Along the bottom rear of a cabinet, a member has to hold up the floor panel and stiffen the back. Heights are from the cabinet's underside and lengths from the middle.

1. Corner posts stand 1,272 mm apart. Each has two 8.1 mm holes, 16 mm deep, for 8 x 30 mm pegs, at heights 15 and 36, in one vertical plane.
2. The floor panel rests on the member at height 51.
3. Two partitions stand above the floor at 330.5 mm each side. From each, an 8 mm peg on the same plane comes through the floor and 16.5 mm below it.
4. A 6 mm back panel lies 9.5 mm behind the plane. Its 3.5 mm screws, at height 25.5 and 200 and 590 mm each side, reach 14 mm past the panel.
5. The load is 300 N, spread along the length.
6. Make 400 a year, at low cost.

A plain planed strip is enough here, so it is spruce, 19 mm thick and 51 high, crosscut to 1,272 mm. The height fills the space below the floor, and the thickness puts the rear face against the back panel.

At midspan, 300 N spread gives 48 Nm and 5.8 MPa. The weakest place is at the partition pegs, whose holes cut the section modulus to about 5,500 mm³; the moment there is 35 Nm and the stress 6.4 MPa, still low for spruce.

All holes are bored in a jig. The end holes are 16 mm deep. Those for the partition pegs are 21 mm, so a peg can't bottom before the floor is down. Four 2.3 mm pilots, 15 mm deep, take the back's screws without coming through the front.

The part in FreeCAD (millimetres):

```python
"""Lower rear rail."""

import FreeCAD as App
import Part
from FreeCAD import Vector

WIDTH = 1400
OVERHANG = 12
LEG_W = 52
LEG_T = 15
LEG_X = WIDTH / 2 - OVERHANG
DOWEL_L = 30
DIVIDER_DOWEL_L = 40
DOWEL_HOLE = 8.1
PILOT = {3: 2, 3.5: 2.3, 4: 2.6}  # by wood screw size
CASE_Z = 325
CASE_X = LEG_X - LEG_T
POST = LEG_W - LEG_T
INNER_X = CASE_X - POST
LOWER_H = 63
SILL_Z = CASE_Z + LOWER_H
STILE_W = 40
STILE_X = 318
RAIL_DOWEL_INSET = 15
DIVIDER_T = 15
BAY_X = STILE_X + STILE_W / 2  # outer face of a partition
DIVIDER_X = BAY_X - DIVIDER_T / 2
FLOOR_T = 12
FLOOR_Z = SILL_Z - FLOOR_T
REAR_T = 19
REAR_H = FLOOR_Z - CASE_Z
BACK_SCREW_X = (-590, -200, 200, 590)


def rail_dowels(height):
    """Heights of the two dowels in a rail's end."""
    return RAIL_DOWEL_INSET, height - RAIL_DOWEL_INSET


rail = Part.makeBox(2 * INNER_X, REAR_T, REAR_H, Vector(-INNER_X, -REAR_T / 2, 0))

holes = []
for s in (-1, 1):
    for z in rail_dowels(REAR_H):
        holes.append(
            Part.makeCylinder(
                DOWEL_HOLE / 2, DOWEL_L / 2 + 1, Vector(s * INNER_X, 0, z), Vector(-s, 0, 0)
            )
        )

for x in (-DIVIDER_X, DIVIDER_X):
    holes.append(
        Part.makeCylinder(
            DOWEL_HOLE / 2, DIVIDER_DOWEL_L / 2 + 1, Vector(x, 0, REAR_H), Vector(0, 0, -1)
        )
    )

for x in BACK_SCREW_X:
    holes.append(
        Part.makeCylinder(
            PILOT[3.5] / 2, 15, Vector(x, REAR_T / 2, REAR_H / 2), Vector(0, -1, 0)
        )
    )

rail = rail.cut(holes)

result = rail
Part.show(result)
```
